Behind a wafer robot's hand is a small housing where a sensor lead and an air tube are coupled, and this part closes its top against splashes of dilute acid, alkali and peroxide, yet must come off for service. Seen from the wrist axis, with x toward the fork, the housing is a half-circle of 37.5 mm radius behind the axis and 75 mm wide in front of it, up to a step at x = 38 mm that rises 3.5 mm above the rim; the rim carries a 0.6 mm rubber gasket, to be squeezed to 0.5 mm, and has M3 threads at (-32.5, 0), (0, ±33) and (32.5, ±33). Sixty a year are needed, and they carry no load beyond the gasket's squeeze.

The step leaves 3.5 mm above the rim. With the gasket at 0.5 mm, a 3 mm lid ends flush with it and leaves no ledge at the step. Aluminium of that thickness stays flat between five screws, and it is coated with fluoropolymer.

The outline is that of the housing, held 0.3 mm back from the step so that the lid drops in freely.

Each screw has a 3.4 mm hole and a recess 6.2 mm across and 1.8 mm deep, with 1.2 mm left under the head. The recesses are the reason to mill the lid, as outline and recesses then come from one set-up. The screws sit 4.5 to 5 mm from the edge, which leaves at least 1.4 mm of metal outside each recess.

The model, in build123d:

```python
"""Tail lid."""

from build123d import *

CLEARANCE = {2: 2.4, 2.5: 2.9, 3: 3.4, 4: 4.5, 5: 5.5, 6: 6.6}
COUNTERBORE = {2: 4.5, 2.5: 5, 3: 6.2, 4: 7.6, 5: 9.5, 6: 11}
LID_T = 3
LID_SINK = 1.8
TAIL_R = 37.5
EAR_X = 38


def both_sides(*points):
    return [(x, side * y) for x, y in points for side in ((1, -1) if y else (1,))]


def on_top(points, z):
    return [Location((x, y, z)) for x, y in points]


TAIL_LID_HOLES = both_sides((-32.5, 0), (0, 33), (32.5, 33))
INWARD = Align.CENTER, Align.CENTER, Align.MAX
CUT = Mode.SUBTRACT


def drill(places, diameter, depth):
    with Locations(*places):
        Cylinder(diameter / 2, depth, align=INWARD, mode=CUT)


def clear(places, size, depth, sunk=0):
    drill(places, CLEARANCE[size], depth)
    if sunk:
        drill(places, COUNTERBORE[size], sunk)


def layer(sketch, z0, z1, mode=Mode.ADD):
    extrude(sketch.moved(Location((0, 0, z0))), z1 - z0, dir=(0, 0, 1), mode=mode)


def disc(diameter, centre=(0, 0), bore=0):
    with BuildSketch() as plan:
        with Locations(centre):
            Circle(diameter / 2)
            if bore:
                Circle(bore / 2, mode=CUT)
    return plan.sketch


def panel(x0, x1, y0, y1, radius=0):
    with BuildSketch() as plan:
        with Locations(((x0 + x1) / 2, (y0 + y1) / 2)):
            RectangleRounded(x1 - x0, y1 - y0, radius) if radius else Rectangle(x1 - x0, y1 - y0)
    return plan.sketch


def joined(*sketches, less=(), within=None, radius=0):
    """The sketches united, less others, with their sharp corners rounded."""
    with BuildSketch() as plan:
        for sketch in sketches:
            add(sketch)
        for sketch in less:
            add(sketch, mode=CUT)
        if within:
            add(within, mode=Mode.INTERSECT)
        if radius:
            fillet([v for v in plan.vertices() if is_sharp(v, plan.edges())], radius)
    return plan.sketch


def is_sharp(vertex, edges):
    ways = [e.tangent_at(end) for e in edges for end in (0, 1) if (e.position_at(end) - Vector(vertex)).length < 1e-4]
    return len(ways) == 2 and ways[0].cross(ways[1]).length > 0.02


def tail_plan():
    return joined(disc(2 * TAIL_R), panel(0, EAR_X - 0.3, -TAIL_R, TAIL_R))


with BuildPart() as lid:
    layer(tail_plan(), 0, LID_T)
    clear(on_top(TAIL_LID_HOLES, LID_T), 3, LID_T, sunk=LID_SINK)

result = lid.part
```
